This carries a generator's switchgear above its alternator, shaking at 25 and 50 Hz. Datum: x along the shaft from the main breaker's middle, y across from the shaft, z up from the posts' tops.

- M8 posts: (±73, 0), (±73, 98), (240, 0).
- Live stud heads, from z 3.6 up: within x ±58, y ±8.
- Main breaker, 1.5 kg: back at y 135; M4 at x ±30, z 41 and 109.
- Terminal support, same plane: M5 at x ±72, z 23 and 63.
- Upright breaker rail, same plane: M5 at x 171, z -89, -35, 19 and 73. Space below z 0 is free beyond x 125.
- Regulator: 7.1 mm holes at (193 ±58, -88 ±43).
- M8 earth studs: x 193, 217, 267 at y 0.
- Transformers: M4 at (-15, -18) and (15, 18) from (-45, 46), (-15, 92), (15, 46); also (129, -15), (93, 15).
- Control box's earth wire: M4 in the wall at x -64, z 95.
- Regulator's field wires: pass the floor's edge at (203, -146), and need a slot there for their tie.
- Three gussets, 3 mm thick and 95 x 95 mm, made separately: welded between floor and wall, from x -89, 87 and 140 on.

300 a year.

Posts below and breakers behind ask for a floor and a wall at right angles. One 3 mm S235 sheet gives both, laser-cut and folded, then zinc-plated. The threads are drilled after folding, so that the wall's holes keep their height over the floor. An M5 thread gets 3 / 0.8 = 3.75 turns, enough for these light devices.

The floor spans the four front posts and widens on one side to 164 x 170 mm for the regulator and the rear post. An opening of 126 x 36 mm keeps it 5 mm or more from the stud heads.

The wall rises 125 mm behind the main breaker. Beside it a strip runs down to z -100, because the rail's lowest screw sits at -89. That strip hangs free below the floor, so its edge turns back in a 30 mm flange against shaking.

The wall alone would carry its breakers on a single 3 mm bend, and nod as the set shakes. The three gussets brace it against the floor. They are welded in before plating, and are not in this model.

The model, in FreeCAD:

```python
"""Chassis, drawn in the generator set's frame: the main breaker's middle lies at x 497, the shaft at y 0, the posts' tops at z 875."""

import FreeCAD as App
import Part
from FreeCAD import Vector
from math import sin, tan

AXIS_Z = 650  # height of the shaft
SIDES = (-1, 1)
SADDLE_SCREWS = [(x, AXIS_Z) for x in (464, 608, 737)]
CHASSIS_Z = 875
CHASSIS_T = 3
WALL_Y = 135
BOARD_Z = CHASSIS_Z + CHASSIS_T
HEAD_SLOT = (116, 16.4, 7)
MAIN = (497, 950)
MAIN_PITCH = 30
MAIN_SCREWS = [(MAIN[0] + a * MAIN_PITCH, MAIN[1] + b * 34) for a in SIDES for b in SIDES]
STUDS = [(MAIN[0] + MAIN_PITCH * (k - 1.5), 0) for k in range(4)]  # L1, L2, L3, N
BOARD_POSTS, CHASSIS_POSTS, REAR_POST = [(MAIN[0] + s * 73, 0) for s in SIDES], [(MAIN[0] + s * 73, 98) for s in SIDES], (SADDLE_SCREWS[2][0], 0)
CT_FEET = [(-15, -18), (15, 18)]
PHASE_CTS, LEAKAGE_CT = [(x, y) for (x, _), y in zip(STUDS, (46, 92, 46))], (608, 0)
EARTH_STUDS = [(x, 0) for x in (690, 714, 764)]
OUTGOING = (668, 867)
OUTGOING_SCREW = 81
OUTGOING_POSTS = 4
EARTH_TAP = (433, 970)  # in the chassis' wall, for the control box's earth wire
REGULATOR = (690, -88)
REGULATOR_SIZE = (130, 100)
REGULATOR_HOLES = [(a * 58, b * 43) for a in SIDES for b in SIDES]
FIELD_TIE = (REGULATOR[0] + 10, REGULATOR[1] - REGULATOR_SIZE[1] / 2 - 8)  # where the field wires pass the chassis' edge
SUPPORT_SCREWS = [(MAIN[0] + s * 72, z) for s in SIDES for z in (898, 938)]
CHASSIS_X = (407, 642)
WING_FLANGE = 30
X, Y, Z = Vector(1, 0, 0), Vector(0, 1, 0), Vector(0, 0, 1)


def rounded_edges(points, radii):
    """Straights and tangent arcs through the corners."""
    count, corners = len(points), []
    for k, (p, r) in enumerate(zip(points, radii)):
        if not r:
            corners.append((p, None, p))
            continue
        a, b = (points[k - 1] - p).normalize(), (points[(k + 1) % count] - p).normalize()
        half = a.getAngle(b) / 2
        corners.append((p + a * (r / tan(half)), p + (a + b).normalize() * (r / sin(half) - r), p + b * (r / tan(half))))
    edges = []
    for k, (start, middle, end) in enumerate(corners):
        if middle is not None:
            edges.append(Part.Arc(start, middle, end).toShape())
        edges.append(Part.LineSegment(end, corners[(k + 1) % count][0]).toShape())
    return edges


def outline(*corners):
    """A face through corners (u, v) or (u, v, radius)."""
    points = [Vector(c[0], c[1], 0) for c in corners]
    return Part.Face(Part.Wire(rounded_edges(points, [c[2] if len(c) > 2 else 0 for c in corners])))


def centred(at, width, height, r=0):
    u0, u1, v0, v1 = at[0] - width / 2, at[0] + width / 2, at[1] - height / 2, at[1] + height / 2
    return outline((u0, v0, r), (u1, v0, r), (u1, v1, r), (u0, v1, r))


def folded(points, t, r=None):
    """The section of a sheet of thickness t that lies to the left of the line, with inside bend radius r."""
    r, points = r or t, [Vector(p[0], p[1], 0) for p in points]
    ways = [(b - a).normalize() for a, b in zip(points, points[1:])]
    near, far = [], []
    for p, a, b in zip(points, ways[:1] + ways, ways + ways[-1:]):
        q, turn = p + Z.cross(a + b) * (t / (1 + a.dot(b))), a.cross(b).z
        near.append((p.x, p.y, 0 if abs(turn) < 1e-9 else r + t * (turn > 0)))
        far.append((q.x, q.y, 0 if abs(turn) < 1e-9 else r + t * (turn < 0)))
    return outline(*near, *far[::-1])


def prism(axis, start, end, section):
    """Extrudes a section along an axis."""
    way, turn = {
        "X": (X, App.Rotation(Vector(1, 1, 1), 120)),  # (u, v) lie along y and z
        "Y": (Y, App.Rotation(X, 90)),  # (u, v) lie along x and z
        "Z": (Z, App.Rotation()),
    }[axis]
    face = section.transformed(App.Placement(way * start, turn).toMatrix())
    return face.extrude(way * (end - start))


def board_holes(d, *centres):
    return [Part.makeCylinder(d / 2, CHASSIS_T, Vector(x, y, CHASSIS_Z), Z) for x, y in centres]


def wall_holes(d, *centres):
    return [Part.makeCylinder(d / 2, CHASSIS_T, Vector(x, WALL_Y - CHASSIS_T, z), Y) for x, z in centres]


def steps(first, last, count):
    return [first + (last - first) * k / (count - 1) for k in range(count)]


CLEAR = {4: 4.5, 5: 5.5, 6: 6.6, 8: 9, 10: 11, 12: 13.5}
STANDOFF_D = 7.1


def regulator_posts():
    return [(REGULATOR[0] + u, REGULATOR[1] + v) for u, v in REGULATOR_HOLES]


def outgoing_screws():
    return [(OUTGOING[0], OUTGOING[1] + v) for v in steps(-OUTGOING_SCREW, OUTGOING_SCREW, OUTGOING_POSTS)]


def transformer_places():
    places = [App.Placement(Vector(x, y, BOARD_Z), App.Rotation()) for x, y in PHASE_CTS]
    return places + [App.Placement(Vector(*LEAKAGE_CT, BOARD_Z), App.Rotation(Z, 90))]


def transformer_feet():
    feet = [place.multVec(Vector(u, v, 0)) for place in transformer_places() for u, v in CT_FEET]
    return [(p.x, p.y) for p in feet]


def chassis_blank():
    (x0, x1), (u, v), near, step, top = CHASSIS_X, OUTGOING, FIELD_TIE[1], REGULATOR[0] - 76, MAIN[1] + 50
    edge = u + 22
    sheet = prism("X", x0, x1, folded([(-34, CHASSIS_Z), (WALL_Y, CHASSIS_Z), (WALL_Y, top)], CHASSIS_T))
    board = prism("Z", CHASSIS_Z, BOARD_Z, outline((step - 30, -34), (step, -34, 10), (step, near, 6), (778, near, 6), (778, 24, 6), (step - 30, 24)))
    wing = prism("Y", WALL_Y - CHASSIS_T, WALL_Y, outline((x1, BOARD_Z + 8), (x1 + 4, BOARD_Z + 8), (x1 + 4, v - 92, 6), (u + 10, v - 92), (u + 10, top), (x1, top)))
    flange = prism("Z", v - 92, top, folded([(edge, WALL_Y - WING_FLANGE), (edge, WALL_Y), (u + 10, WALL_Y)], CHASSIS_T))  # flange behind the outgoing rail
    blank = sheet.multiFuse([board, wing, flange]).removeSplitter()

    cuts = [prism("Z", CHASSIS_Z, BOARD_Z, centred((MAIN[0], 0), HEAD_SLOT[0] + 10, 36, 6))]  # keeps the studs' heads clear
    cuts += board_holes(CLEAR[8], *BOARD_POSTS, *CHASSIS_POSTS, REAR_POST, *EARTH_STUDS)
    cuts.append(prism("Z", CHASSIS_Z, BOARD_Z, centred((FIELD_TIE[0], near + 7), 14, 5, 1)))
    return blank.cut(cuts)


blank = chassis_blank()
drills = board_holes(STANDOFF_D, *regulator_posts())
drills += board_holes(4, *transformer_feet())
drills += wall_holes(4, *MAIN_SCREWS, EARTH_TAP)
drills += wall_holes(5, *outgoing_screws(), *SUPPORT_SCREWS)

result = blank.cut(drills).removeSplitter()
Part.show(result)
```
